The inner link of a wafer robot's folding arm turns about the shoulder and carries the elbow, 185 mm away. A belt inside it drives the elbow. A flat lid will close its top.

Heights are from the head's top face:
- Fixed pulley on the shoulder's axis: foot 129 mm across up to 7 mm, then at most 98 mm across up to 35.5 mm.
- Driving hub, over the pulley: flange 117 mm across, underside at 39 mm.
- Elbow post: foot 58 mm across, seated at 14 mm, held from below by six M4 screws on a 48 mm circle.
- Cable saddle: on the link's floor, 138 mm along, held from below by two M3 screws 19 mm apart across the link.
- Belt: from 25 to 34 mm, led by two idlers 79 mm along the link and 29.6 mm to each side, standing at 23 mm. Each turns on an eccentric stud, whose M4 screw stands 3.5 mm farther along the link.
- A fixed 6 mm pin, 57 mm from the shoulder's axis, ends at 14 mm. It must stop the arm just past its 122° swing.
- The outer link sweeps over at 64 mm. The other arm's shoulder is 148 mm away.
- Loads: 20 N at 800 mm from the shoulder; 34 N m peak torque.
- 600 a year.

The link is an open tray, 42 mm high, milled from solid 6061-T6. A cutter reaches every pocket from above or below, and all seats come from the same block. The floor is 5 mm and the walls are 3.5 mm at the outer edge, where they stiffen the link most.

The shoulder end has a radius of 67 mm, which leaves 14 mm to the other arm's. A 100 mm hole clears the fixed pulley by 1 mm all round. Above it the hub's flange rests on a ledge and takes six M4 screws. The ledge is cut away on both sides, where the belt leaves the pulley, and a block between the belt's runs carries the last two screws.

Underneath, an arc groove 7.5 mm wide and 5 mm deep takes the fixed pin, which enters by 4 mm. Its ends stop the arm a little under 2° past each end of the swing.

At the elbow a recess 1 mm deep centres the post. Two bosses, 13 mm above the underside, carry the idlers. Two 3 mm holes from below take a jig's pins, to hold the link at zero.

The model, in CadQuery:

```python
"""Upper arm. The shoulder's axis is x = y = 0, the elbow lies on +x, and z = 0 is the link's underside, 10 mm above the head's top face."""

import math
import cadquery as cq

LINK = 185
ARM_ANGLE_MAX = 77
ARM_ANGLE_MIN = -45  # both are degrees from the folded pose, with the wrist over the shoulder; the arm folds on through it, until arm and wafer turn within a radius of 330
CLEARANCE = {2: 2.4, 3: 3.4, 4: 4.5, 5: 5.5, 8: 9}
SUNK_HEAD = 2.24  # times the thread
SLIP = 0.02
JIG_PIN_D, JIG_HOLE = 3, 6.5  # a jig pins the links at zero while their belts are tensioned and their sleeves clamped
PITCH = 5
PITCH_LINE = 0.57
SHOULDER_R = 67
ELBOW_R = 45
UPPER_H = 44
LID_T = 2
WALL, FLOOR, BOSS_R, POCKET_R = 3.5, 5, 4, 6.5
LINK_EDGE = 0.5
UPPER_LID_SCREWS = [(-63, 0), (0, 63), (0, -63), (111, 49.5), (111, -49.5)]
UPPER_LID_SCREWS += [(150, 45), (150, -45)]  # both come clear of the forearm as the arm stretches
UPPER_TEETH = (60, 30)
UPPER_BELT = 600
SUN_NECK_D = 98
SUN_CIRCLE = 114
ARM_STOP_W = 7.5
ARM_STOP_DEPTH = 5
ARM_STOP_PAST = 1
HUB_FLANGE_D = 117
LEDGE_Z, LEDGE_CIRCLE, LEDGE_ANGLES = 29, 109, (18, 105, 155, 205, 255, 342)
LEDGE_BOSS, LEDGE_BOSS_X, UPPER_POCKET_X = (24, 52, 5), 48, 8
POST_SEAT = 4
POST_FOOT_D = 58
POST_CIRCLE = 48
SLEEVE_GAP = 1
IDLER_TEETH = 22
UPPER_IDLER_X = 79
IDLER_THROW, IDLER_BOSS_D, IDLER_BOSS_Z = 3.5, 20, 13  # the throw lets out or takes up about 1.5 of a link's belt
SADDLE_X = 138
SADDLE_HOLES = 19


def polar(r, angle, at=(0, 0)):
    return at[0] + r * math.cos(math.radians(angle)), at[1] + r * math.sin(math.radians(angle))


def drill(body, points, d, z, depth):
    """Holes down from z, or up from it if the depth is negative; a tapped one has its thread's size."""
    return body.cut(cq.Workplane("XY", origin=(0, 0, z)).pushPoints(points).circle(d / 2).extrude(-depth))


def disc(d, z0, z1):
    return cq.Workplane("XY", origin=(0, 0, z0)).circle(d / 2).extrude(z1 - z0)


def arc_slot(d, middle, swing, width):
    """A slot along a circle, so many degrees from centre to centre."""
    r, w = d / 2, width / 2
    a, b = middle - swing / 2, middle + swing / 2
    return (
        cq.Workplane("XY")
        .moveTo(*polar(r + w, a))
        .threePointArc(polar(r + w, middle), polar(r + w, b))
        .threePointArc(polar(w, b + 90, polar(r, b)), polar(r - w, b))
        .threePointArc(polar(r - w, middle), polar(r - w, a))
        .threePointArc(polar(w, a - 90, polar(r, a)), polar(r + w, a))
        .close()
    )


def wraps(wheels):
    """For a taut line run anticlockwise round wheels (x, y, r): each wheel's angle of arrival and its wrap."""
    pairs = zip(wheels, wheels[1:] + wheels[:1])
    leave = [math.degrees(math.atan2(b[1] - a[1], b[0] - a[0]) - math.acos((a[2] - b[2]) / math.dist(a[:2], b[:2]))) for a, b in pairs]
    return [(leave[k - 1], (leave[k] - leave[k - 1]) % 360) for k in range(len(wheels))]


def arcs(wheels):
    return [[polar(r, start + wrap * f, (x, y)) for f in (0, 0.5, 1)] for (x, y, r), (start, wrap) in zip(wheels, wraps(wheels))]


def loop(wheels, grow=0, z=0):
    """The outline drawn taut round the wheels."""
    bends = arcs([(x, y, r + grow) for x, y, r in wheels])
    outline = cq.Workplane("XY", origin=(0, 0, z)).moveTo(*bends[-1][2])
    for first, middle, last in bends:
        outline = outline.lineTo(*first).threePointArc(middle, last)
    return outline.close()


def tip_r(teeth):
    return teeth * PITCH / math.tau - PITCH_LINE


def belt_runs(wheels):
    """Along the pitch line, for each wheel: the straight that leads to it and the arc round it."""
    line = [(x, y, r + PITCH_LINE) for x, y, r in wheels]
    bends = arcs(line)
    return [(math.dist(bends[k - 1][2], bends[k][0]), w[2] * math.radians(wrap)) for k, (w, (_, wrap)) in enumerate(zip(line, wraps(line)))]


def belt_length(wheels):
    return sum(map(sum, belt_runs(wheels)))


def taut(layout, length, slack, tight):
    """The size between slack and tight, to a tenth, at which layout(size) takes a belt of that length."""
    for _ in range(20):
        middle = (slack + tight) / 2
        slack, tight = (middle, tight) if belt_length(layout(middle)) < length else (slack, middle)
    return round(slack, 1)


def two_wheels(teeth, centres):
    return [(0, 0, tip_r(teeth[0])), (centres, 0, tip_r(teeth[1]))]


def link_wheels(teeth, idlers):
    """The fixed pulley (sun), the idlers and the elbow's pulley (sleeve), anticlockwise."""
    (sun, sleeve), r = two_wheels(teeth, LINK), tip_r(IDLER_TEETH)
    return [sun] + [(x, y, r) for x, y in idlers if y < 0] + [sleeve] + [(x, y, r) for x, y in idlers if y > 0]


UPPER_IDLER_Y = taut(lambda y: link_wheels(UPPER_TEETH, [(UPPER_IDLER_X, -y), (UPPER_IDLER_X, y)]), UPPER_BELT, 22, 40)
SIDES = (-1, 1)
LEDGE_SCREWS = [polar(LEDGE_CIRCLE / 2, a) for a in LEDGE_ANGLES]
SADDLE_SCREWS = [(0, s * SADDLE_HOLES / 2) for s in SIDES]
UPPER_OUTLINE = [(0, 0, SHOULDER_R), (LINK, 0, ELBOW_R)]


def hollow(z0, z1):
    """The room inside the link, round the bosses of its lid's screws."""
    room = loop(UPPER_OUTLINE, -WALL, z0).extrude(z1 - z0)
    room = room.intersect(
        cq.Workplane("XY", origin=(UPPER_POCKET_X, 0, z0)).box(2 * LINK, LINK, z1 - z0, centered=(False, True, False))
    )
    for x, y in UPPER_LID_SCREWS:
        if x > UPPER_POCKET_X:
            # each boss's seam faces outwards, into the wall
            plane = cq.Plane(origin=(x, y, z0), xDir=(0, y, 0), normal=(0, 0, 1))
            room = room.cut(cq.Workplane(plane).circle(BOSS_R).extrude(z1 - z0))
    return room.edges("|Z").filter(lambda e: e.Center().x < LINK).fillet(POCKET_R)


def link_pocket(body, rim):
    """Hollows the link, round the bosses of its lid's screws and the lower bosses of its idlers."""
    stud_x = UPPER_IDLER_X + IDLER_THROW
    studs = [(stud_x, s * UPPER_IDLER_Y) for s in SIDES]
    idler_bosses = (
        cq.Workplane("XY", origin=(0, 0, FLOOR))
        .pushPoints([(stud_x, s * (UPPER_IDLER_Y + SHOULDER_R) / 2) for s in SIDES])
        .slot2D(SHOULDER_R - UPPER_IDLER_Y + IDLER_BOSS_D, IDLER_BOSS_D, 90)
        .extrude(IDLER_BOSS_Z - FLOOR)
    )
    upper = hollow(IDLER_BOSS_Z, rim)
    # the corners between the idlers' bosses and the wall
    lower = (
        hollow(FLOOR, IDLER_BOSS_Z)
        .cut(idler_bosses)
        .edges("|Z")
        .filter(lambda e: abs(e.Center().x - stud_x) < IDLER_BOSS_D / 2 + 0.1 and abs(e.Center().y) > UPPER_IDLER_Y + 1)
        .fillet(POCKET_R)
    )
    body = body.cut(upper).cut(lower)
    body = drill(body, studs, 4, IDLER_BOSS_Z, 11)
    return drill(body, UPPER_LID_SCREWS, 3, rim, 9)


def countersink(body, at, points, m):
    """Countersunk holes up through the floor, at points about a place on the link's axis."""
    below = cq.Workplane(cq.Plane(origin=(at, 0, 0), xDir=(1, 0, 0), normal=(0, 0, -1)))
    return body.copyWorkplane(below).pushPoints(points).cskHole(CLEARANCE[m], SUNK_HEAD * m, 90)


def link_seats(body, jig_holes):
    """What the link has in its floor: the post's seat, the saddle's screws and two holes for the zeroing jig."""
    post_screws = [polar(POST_CIRCLE / 2, 30 + 60 * k) for k in range(6)]
    body = drill(body, [(LINK, 0)], POST_FOOT_D, FLOOR, FLOOR - POST_SEAT)
    body = countersink(body, LINK, post_screws, 4)
    body = countersink(body, SADDLE_X, SADDLE_SCREWS, 3)
    return drill(body, jig_holes, JIG_PIN_D + SLIP, 0, -JIG_HOLE)


def make_upper_arm():
    rim = UPPER_H - LID_T
    body = loop(UPPER_OUTLINE).extrude(rim).faces("<Z").edges().chamfer(LINK_EDGE)
    # the inside
    body = link_pocket(body, rim)
    body = body.cut(disc(HUB_FLANGE_D, LEDGE_Z, rim))
    w, h, r = LEDGE_BOSS
    ledge_boss = (
        cq.Workplane("XY", origin=(LEDGE_BOSS_X, 0, FLOOR))
        .rect(w, h)
        .extrude(LEDGE_Z - FLOOR)
        .edges("|Z")
        .fillet(r)
    )
    body = body.union(ledge_boss).cut(disc(SUN_NECK_D + 2 * SLEEVE_GAP, 0, rim))
    body = drill(body, LEDGE_SCREWS, 4, LEDGE_Z, 13)
    body = link_seats(body, UPPER_LID_SCREWS[3:5])
    swing = ARM_ANGLE_MAX - ARM_ANGLE_MIN + 2 * ARM_STOP_PAST  # the sun's pin meets this groove's ends just past the arm's range
    return body.cut(arc_slot(SUN_CIRCLE, 180, swing, ARM_STOP_W).extrude(ARM_STOP_DEPTH))


result = make_upper_arm()
```
